A camera bar tilts under a drone's nose between two supports. A servo drives one end; this part carries the other, undriven end. Datum: the tilt axis at the bar's middle, x along it, y aft, z up; mm.

- The bar ends at x −48. An 8 mm trunnion sticks out of it to x −55.
- The turning bar sweeps a radius of 24.8.
- A plate lies behind: top face at z −1, front edge at y 26, 2 thick. Its 3.4 mm holes are at x −46, y 32 and 46, for 2.9 mm screws from below.
- The hull's floor is at z 27.
- Load: under 10 N, shaken by rotors and landings.
- Tilting through 105°, in salt spray, without grease.
- 30 a year.

The part needs an eye, a foot and an odd-shaped web between them, at 30 a year. Sintered PA12 makes it in one piece without a mould, and nylon runs dry on the metal trunnion.

The web is 6 mm thick and starts at x −49, 1 mm off the bar. Its eye is 16 across with a bore of 8.4, so 0.2 mm of play a side allows for print tolerance and slight misalignment, and 3.8 mm of wall remains. From the eye the web rises to z 16 at the plate's edge, where bending is greatest, and stays 11 mm under the hull.

The foot is 16 wide, 24 long and 9.5 high. It reaches inward over the screw holes, and so into the bar's width, but begins at y 27 and clears the sweep by 2.2 mm. Pilot holes of 2.3 go right through it, so the tapping screws can't bottom.

The model, in OpenSCAD:

```openscad
// Idle arm.

$fn = 96;

SEAM = 510;  // height of the arm axes and of the hull's seam
HULL_DEPTH = 152;  // seam to the underside of the floor
PILOT_HOLE = 2.3;
FLOOR = SEAM - HULL_DEPTH;
SPACER_H = 8;
BEAM_S = 20;
BEAM_Z = FLOOR - SPACER_H - BEAM_S;
PAYLOAD_NOSE = -146;
CAMERA_Y = -172;  // the tilt axis; the turning bar clears the hull's floor
CAMERA_Z = 331;
CAMERA_W = 96;
YOKE_X = CAMERA_W / 2 + 1;
YOKE_T = 6;
YOKE_TOP = 16;
TRUNNION_D = 8;
YOKE_SCREWS = [for (y = [-140, -126]) [YOKE_X - 3, y]];
eps = 0.01;

// The right arm, its eye not yet bored, from the tilt axis.
module yoke_arm() {
    low = BEAM_Z - CAMERA_Z;
    rear = YOKE_SCREWS[1][1] + 5 - CAMERA_Y;
    nose = PAYLOAD_NOSE - CAMERA_Y;

    difference() {
        union() {
            translate([YOKE_X, 0, 0])
                rotate([90, 0, 90])
                    linear_extrude(YOKE_T) {
                        circle(8);
                        polygon([
                            [0, -8], [nose - 1, low], [rear, low],
                            [rear, low + 10], [nose, YOKE_TOP], [0, 8]
                        ]);
                    }
            translate([YOKE_X - YOKE_T - 4, nose + 1, low])
                cube([2 * YOKE_T + 4, rear - nose - 1, 9.5]);
        }
        for (p = YOKE_SCREWS)
            translate([p[0], p[1] - CAMERA_Y, low - eps])
                cylinder(d = PILOT_HOLE, h = 10 + eps);
    }
}

difference() {
    mirror([1, 0, 0]) yoke_arm();
    translate([-YOKE_X + eps, 0, 0])
        rotate([0, -90, 0])
            cylinder(r = TRUNNION_D / 2 + 0.2, h = YOKE_T + 2 * eps);
}
```
